Two electrical cabinets stand side by side in a workshop, and each needs a base that lifts it 100 mm off the floor, so twelve a year. The cabinet's floor is 1,040 mm wide and 550 mm deep, and the loaded cabinet weighs up to 300 kg. At its two rear corners, anchor lugs 60 mm wide and 8 mm thick lie on the floor, reach 70 mm in under the cabinet and join the base. Eleven cables of up to 14 mm leave the first cabinet at the front along the floor, spread over 200 mm and centred 330 mm to the right of the middle. Fibre dust and the odd boot come from the front and sides; the back faces away from the operator.

A base needs walls where boots and dust come from, so I fold one strip into a U: a front of 1,040 mm and two sides of 550 mm, open at the back. That takes two bends, and the corners need no weld. The open back leaves room for the anchor lugs, which are welded inside the ends of the sides.

The sheet is 3 mm DC01, laser-cut and painted. The cabinet's 2.9 kN stand on about 1,920 mm of edge beside the cable notch, or 0.5 MPa; the thickness is there for kicks and for welding. The bends have a 4 mm inner radius.

For the cables, a notch 220 mm wide and 35 mm high is cut into the front's lower edge, 330 mm to the right. It clears the 200 mm spread and the 14 mm cables, and it is open below, so the base can be set down over cables already laid. The second cabinet gets the same piece, though its notch stays unused.

The model, in CadQuery:

```python
"""Plinth."""

import cadquery as cq

BED_X = 2070
END_PORT = (-20, 60, 90)
CABINET = (1040, 550, 2030)
CABINET_X = 1200
PLINTH_H = 100
PLINTH_T = 3
BEND_R = 4
CABINETS = [CABINET_X + CABINET[0] * (k + 0.5) for k in range(2)]
RAMP_X = BED_X + END_PORT[0]
DECK_PORT = (220, 70)


def make_plinth():
    width, deep, _ = CABINET
    inside = (
        cq.Workplane("XY", origin=(0, PLINTH_T, 0))
        .box(width - 2 * PLINTH_T, deep - PLINTH_T, PLINTH_H, centered=(True, False, False))
        .edges("|Z and <Y")
        .fillet(BEND_R)
    )
    port = cq.Workplane("XY", origin=(RAMP_X - CABINETS[0], 0, 0)).box(DECK_PORT[0], 4 * PLINTH_T, DECK_PORT[1])
    return (
        cq.Workplane("XY")
        .box(width, deep, PLINTH_H, centered=(True, False, False))
        .edges("|Z and <Y")
        .fillet(BEND_R + PLINTH_T)
        .cut(inside)
        .cut(port)
    )


result = make_plinth()
```
